To aim a welding torch, the operator turns a knob that moves a sliding arm in or out by 35 mm along a fixed bronze nut threaded M6. Measured from the arm's front face, the screw enters through a 6 mm hole in a wall 4.45 mm thick, behind which a slot runs to 49.75 mm; the nut, 9.5 mm long, travels in that slot. The knob sits in front of the wall with a 6 mm bore 16 mm deep, only finger torque is applied, and the screw must push and pull the arm; ten are needed a year.

The screw turns in the arm and must not slide in it, so the 4.45 mm wall becomes its bearing. The knob stops it on one side and a spring clip on the other. The clip sits in a 4 mm groove just behind the wall, and the arm can be pushed and pulled.

Everything has to pass the 6 mm hole from the front, so no diameter exceeds 6 mm. The journal is 5.95 mm. The M6 thread starts at the clip groove and runs 43.5 mm, to 1 mm short of the slot's end, so the nut still holds about 8 mm of thread at the far end of its travel. One turn moves the torch 1 mm, fine enough for aiming.

With finger loads only, bright free-cutting steel is strong enough and threads cleanly. The front end reaches 15.5 mm into the knob, where a 2 mm cross hole takes a spring pin. Both ends have 0.6 mm chamfers, to start in nut and knob.

The model, in CadQuery:

```python
"""Cross screw, along z from its knob end into the arm, whose front face is at z = 2."""

import cadquery as cq

RUN = 0.05  # play of a running fit, off the shaft
E_CLIP = {4: (9, 0.7), 6: (12, 0.7)}  # DIN 6799: outside and thickness by groove
CROSS_PIN_D = 2
CROSS_FRONT = 2
CROSS_OUT, CROSS_IN = 27, 8
CROSS_NUT_Y = 39
CROSS_NUT_D = 9.5
CROSS_SLOT_FROM = CROSS_NUT_Y - CROSS_NUT_D / 2 - CROSS_OUT - 0.8
CROSS_SLOT_TO = CROSS_NUT_Y + CROSS_NUT_D / 2 + CROSS_IN
CROSS_SCREW_FROM = -13.5
KNOB_PIN = 12

CROSS_CLIP_Y, KNOB_PIN_Y = CROSS_SLOT_FROM + 0.1, CROSS_FRONT - RUN - KNOB_PIN
CROSS_SCREW_STEPS = [(6 - RUN, CROSS_CLIP_Y - 0.05), (4, CROSS_CLIP_Y + E_CLIP[4][1]), (6, CROSS_SLOT_TO - 1)]

screw = cq.Workplane("XY")
z = CROSS_SCREW_FROM
for diameter, end in CROSS_SCREW_STEPS:
    screw = screw.union(cq.Workplane("XY", origin=(0, 0, z)).circle(diameter / 2).extrude(end - z))
    z = end

screw = screw.faces("<Z or >Z").edges().chamfer(0.6)

pin_hole = cq.Workplane("XZ", origin=(0, 0, KNOB_PIN_Y)).circle(CROSS_PIN_D / 2).extrude(6, both=True)

result = screw.cut(pin_hole)
```
